Nine bronze shoes slide round on this plate in a piston pump, and it passes their thrust to a tilting iron yoke.

Lengths count from the yoke's pivot axis:
- The running face lies 10 mm ahead of it; the yoke's pocket is 94 mm across with its floor at 14 mm.
- The shoes are 22 mm across. Their centres run between 33.5 and 34.7 mm from the plate's axis and must never overhang an edge.
- A shaft passes through the middle, in a cast hole in the yoke that flares and leans. At the pocket's floor it is 43 mm across and reaches 23.8 mm from the plate's axis on one side.
- Two 5 mm holes run through the yoke to the pocket's floor, 38 mm either side of the plate's axis, for driving the plate out.

The shoes slide at 6 m/s in mineral oil, with 24.7 kN on five of them at 210 bar. The plate must not turn or fall out, yet it must be replaceable. 1,500 are needed a year.

The face has to stay hard and flat under sliding bronze. The steel is 31CrMoV9, because nitriding hardens it with little distortion; grinding then makes the faces flat and parallel. The blank is turned from tube, which saves boring out the middle.

The shoes sweep from 33.5 − 11 = 22.5 mm to 34.7 + 11 = 45.7 mm from the axis. A 44 mm bore and a rim of 94.06 mm cover this path, with 0.5 mm to spare inside and 1.3 mm outside.

The plate fills the 4 mm between running face and pocket floor, and the yoke backs it. Only on one side does the bore's edge stand out over the yoke's hole, by 23.8 − 22 = 1.8 mm. A shoe presses with 4,940 N on 380 mm², or 13 N/mm², which bends that edge with only 3 × 13 × 1.8² / 4² = 8 N/mm². The rim is 0.06 mm larger than the pocket, and this press fit keeps it from turning. Only the edge at the pocket's floor is chamfered, to lead it in. A worn plate is driven out from behind, with a drift through the yoke's two 5 mm holes in turn.

The model, in build123d:

```python
"""Wear plate.

z = 0 is the running face, 10 mm ahead of the yoke's pivot axis; z points to the pocket's floor."""

from build123d import *

WEAR_D, WEAR_BORE, WEAR_T, WEAR_PRESS = 94, 44, 4, 0.06


def section(points):
    """The half section (r, z) of a round piece; a third number is the radius of the arc that ends there."""
    with BuildSketch(Plane.XZ) as half:
        with BuildLine():
            for a, b in zip(points, points[1:] + points[:1]):
                RadiusArc(a[:2], b[:2], b[2]) if len(b) > 2 else Line(a[:2], b[:2])
        make_face()
    return half.sketch.face()


def wear_plate_rim(stock=0):
    r = (WEAR_D + WEAR_PRESS) / 2 + stock
    return [(r - stock - 0.5, WEAR_T), (r, WEAR_T - 2 * stock - 1), (r, 0)]


with BuildPart() as plate:
    revolve(section([(WEAR_BORE / 2, WEAR_T), *wear_plate_rim(), (WEAR_BORE / 2, 0)]), Axis.Z)

result = plate.part
```
